A prosthetic wrist, once unlocked, should return to the middle by itself. Two springs of opposite hand share the work; this is the one on the thumb's side. Datum: the hinge axis at mid-wrist, with x along the axis, y to the back of the hand and z toward the fingers.

- Give at least 0.13 N m by 10° off the middle, either way, and survive ±40°.
- Sit round an 8.6 mm arbor, between its collar at x 2.0 and a turning face at x 7.9.
- Fixed walls at y ±6, from z −6.6 to −9.8, hold the spring at rest.
- Two 2 mm pins turn with the hand, at z −3.4. The one at y −7 reaches in to x 4.2, the one at y +7 to x 0.2. Each should lift one end of the spring off its wall.
- Yearly need: 200.

One spring has to work both ways, so both legs rest preloaded on the walls and the pins lift one or the other. Three and a half turns bring the legs to opposite sides, both pointing down. They are 7.5 mm long and overlap the walls by 0.9 mm.

It is coiled from 1.2 mm spring wire at 10.8 mm mean diameter. The coils count in full and the legs for a third, 119 + 5 = 124 mm of wire, so the rate is 206,000 × 0.102 / 124 = 169 N mm per radian, or 2.96 N mm per degree. It is drawn as fitted, after 50° of preload: 0.15 N m at the start and 0.18 N m at 10°, if the coils stayed centred. The preload is in the free spring, which is wound with its legs 50° further open.

At 40° the twist is 81° and the moment 0.24 N m. That bends the wire to about 1,410 MPa, and to about 1,540 MPa at the inside of the coil, so it needs a high-tensile grade and a life test.

The inside closes from 9.6 to 9.3 mm and doesn't grip the arbor, but the coils lean on it. The pin, 3.4 mm below the axis, and the wall, 7.5 mm below, push the two ends of the coil inward until each is 0.5 mm off centre. That gives back 0.5 / 3.4 + 0.5 / 7.5 = 0.21 radians, or 12° of twist. With 44° of preload, 42° would be left at 10° off the middle, or 0.12 N m, just short of the 0.13 N m needed. With 50° it is 48°, or 0.14 N m. At 40° the lean still gives back 9° of the 90°, which leaves the 81° reckoned with above. The coils take 5.5 mm of the 5.9 mm between collar and face.

The model, in build123d:

```python
"""Centring spring."""

from build123d import *

COIL_R = 5.4
COIL_WIRE = 1.2
COIL_TURNS = 3.5  # as fitted; the free spring has 50 degrees less, its preload
COIL_PITCH = 1.22
COIL_X = 7
COIL_LEG = 7.5
X = Vector(1, 0, 0)
Y = Vector(0, 1, 0)


def facing(at, way, x_dir=None):
    return Plane(origin=at, z_dir=way, x_dir=x_dir).location


side = 1

with BuildPart() as spring:
    coil = facing((side * COIL_X, 0, 0), -side * X, -Y) * Edge.make_helix(COIL_PITCH, COIL_TURNS * COIL_PITCH, COIL_R, lefthand=side < 0)
    path = Wire([Edge.make_line(coil @ 0 - (coil % 0) * COIL_LEG, coil @ 0), coil, Edge.make_line(coil @ 1, coil @ 1 + (coil % 1) * COIL_LEG)])
    with BuildSketch(Plane(path @ 0, z_dir=path % 0)):
        Circle(COIL_WIRE / 2)
    sweep(path=path)

result = spring.part
```
